- Covers the lower arm of the fork that holds a robot's leg.
- Datum: the leg's upright swing axis; x outward from the body; z = 0 on the arm's underside.
- Arm: 11 mm thick, 24 mm radius round the axis, 48 mm wide at the body. A boss goes down to z = -2. An M3 thread stands at x = -40, y = 0.
- Two screw heads, 13 mm across, hang to z = -8 at x = -69, y = ±8.
- Two ears on the arm reach 42 mm from the axis. Between them an 8 mm pin swings with the leg, 36 mm out, down to z = 3.
- The leg's hub turns above z = 13. The body's mount begins at x = -77.5.
- It must come off for access to the screws.
- Knocks, dust, wet mix. 30 a year.

The cover is a shallow tray, printed in nylon powder because thirty a year don't pay for a mould. Its wall is 1.3 mm. It is 48 mm in radius round the axis and goes from z = -14 to 10, which leaves 4.7 mm under the screw heads and 3 mm below the turning hub.

The top is open to a radius of 43.5 mm, so the ears fit inside and the pin swings 3.5 mm clear of the rim. A slot in the rim fits the arm with about 0.5 mm on each side and keeps the tray from turning. One M3 screw holds it up; its head sits at the bottom of a 7 mm well. As drawn that is too weak for knocks: the outer lip is 88 mm from the screw, and about 5 N on it bends the 1.3 mm floor round the well to some 45 MPa, the nylon's limit, and lifts the rim past its 3 mm gap into the turning leg. Before it is made, the tray needs two more such wells and screws at x = 9, y = ±34, and the arm's ears need M3 threads for them.

The end toward the body is open, so the tray slides outward and drops off once its screws are out.

CAD program (CadQuery, mm):

```python
"""Fork shell. The origin is on the swing axis, 63 above the arm's underside: the brief's z = 0 is z = -63 here."""

import math
import cadquery as cq

MOUNT_W = 48
MOUNT_FACE = -84
MOUNT_FILLET = 6.5
LOWER_ARM_TOP, LOWER_ARM_T, LOWER_ARM_R, FORK_SCREW_X = -52, 11, 24, -40
YAW_STOP_R = 36
EAR_W = 14
SHELL_T = 1.3
FORK_SHELL_R, FORK_SHELL_BOTTOM = 48, -77
THREAD = {3: (0.5, 3.4), 4: (0.7, 4.5), 5: (0.8, 5.5), 6: (1, 6.6), 8: (1.25, 9), 10: (1.5, 11), 12: (1.75, 13.5)}


def belt(r, x_end, r_end, z):
    """The outline, at height z, of a belt round a circle at the origin and another at x_end."""
    cos = (r - r_end) / x_end
    sin = math.sqrt(1 - cos**2)
    return (
        cq.Workplane("XY", origin=(0, 0, z))
        .moveTo(r * cos, -r * sin)
        .threePointArc((r, 0), (r * cos, r * sin))
        .lineTo(x_end + r_end * cos, r_end * sin)
        .threePointArc((x_end - r_end, 0), (x_end + r_end * cos, -r_end * sin))
        .close()
    )


LOWER_ARM_BOTTOM = LOWER_ARM_TOP - LOWER_ARM_T

tail, top = MOUNT_FACE + MOUNT_FILLET, LOWER_ARM_TOP - 1


def body(w):
    z0, z1 = FORK_SHELL_BOTTOM + w, top - w
    return (
        belt(FORK_SHELL_R - w, -110, 34 - w, z0)
        .extrude(z1 - z0)
        .faces("<Z").edges().fillet(10 - w)
        .faces(">Z").edges().fillet(4 - w)
    )


# A shell, with a boss and a sunk M3 screw hole from its seat to the skin
seat = cq.Workplane("XY", origin=(FORK_SCREW_X, 0, LOWER_ARM_BOTTOM))
room = body(SHELL_T).cut(seat.circle(5.25).extrude(-20))
shell = (
    body(0)
    .cut(room)
    .cut(seat.workplane(offset=-SHELL_T).circle(7 / 2).extrude(-20))
    .cut(seat.circle(THREAD[3][1] / 2).extrude(-SHELL_T))
)

shell = shell.cut(cq.Workplane("YZ", origin=(tail, 0, 0)).rect(200, 200).extrude(-100))
shell = shell.cut(belt(LOWER_ARM_R + 0.5, tail - 1, MOUNT_W / 2 + 0.6, LOWER_ARM_BOTTOM).extrude(top - LOWER_ARM_BOTTOM))
shell = shell.cut(
    cq.Workplane("XY", origin=(0, 0, LOWER_ARM_BOTTOM))
    .circle((2 * YAW_STOP_R + EAR_W + 1) / 2)
    .extrude(LOWER_ARM_T)
)

result = shell
```
